Please design the cover that finishes the top of a 24 litre disinfectant tank. It only has to look tidy and wipe clean: the tank is sealed below it.

The tank's top is flat over 270 x 200. A 72 mm stem rises through its centre. A filler neck lies 85 to one side of it, with a flange of 84 mm diameter that stands 1.2 above the tank. The neck's screw cap is 74 mm across, and its top is 4.2 above the tank. It should end up about level with the cover and turn freely while the cover stays on.

Staff may lay a hand on it, no more. It should lift off without tools once stem and neck are clear. Indoors, 1,000 pieces a year.

Stem and filler cap already stop the cover from sliding, so it is simply laid on, with no clips. Two round holes locate it: 73 mm for the stem and 75 mm for the cap, half a millimetre clear all round. The bridge between them is 11 mm wide.

The cap's height sets the thickness at 4 mm. As a solid plate that would sink and warp, so the underside is hollowed by 1.5 mm inside a 3 mm rim. The hollow also clears the neck's flange by 0.3 mm. The plate above it is 2.5 mm, with a shallow field 0.6 mm deep in its top.

Injection moulding in ABS gives the finished surface at once. The sides draft by 5° and the top edge is rounded by 2 mm. At 266 x 196 it stays within the tank's flat top.

The model, in CadQuery:

```python
"""Lid."""

import cadquery as cq

WALL = 3  # width of the rim round the hollow underside
GRIP_T = 2.5
LID_SIZE = (266, 196)
LID_R = 20
LID_H = 4
LID_RIM = (10, 0.6)
FILLER_X = -85
FILLER_CAP_D = 74
STEM_D = 72


def pad(z, length, width, radius):
    outline = cq.Sketch().rect(length, width).vertices().fillet(radius)
    return cq.Workplane("XY", origin=(0, 0, z)).placeSketch(outline)


under = LID_H - GRIP_T
rim, sunk = LID_RIM

lid = pad(0, *LID_SIZE, LID_R).extrude(LID_H, taper=5).faces(">Z").edges().fillet(2)
lid = lid.cut(
    pad(0, LID_SIZE[0] - 2 * WALL, LID_SIZE[1] - 2 * WALL, LID_R - WALL).extrude(under, taper=5)
)
lid = lid.cut(
    pad(LID_H - sunk, LID_SIZE[0] - 2 * rim, LID_SIZE[1] - 2 * rim, LID_R - rim).extrude(sunk, taper=-45)
)
lid = lid.cut(cq.Workplane("XY").circle((STEM_D + 1) / 2).extrude(LID_H))
lid = lid.cut(cq.Workplane("XY").center(FILLER_X, 0).circle((FILLER_CAP_D + 1) / 2).extrude(LID_H))

result = lid
```
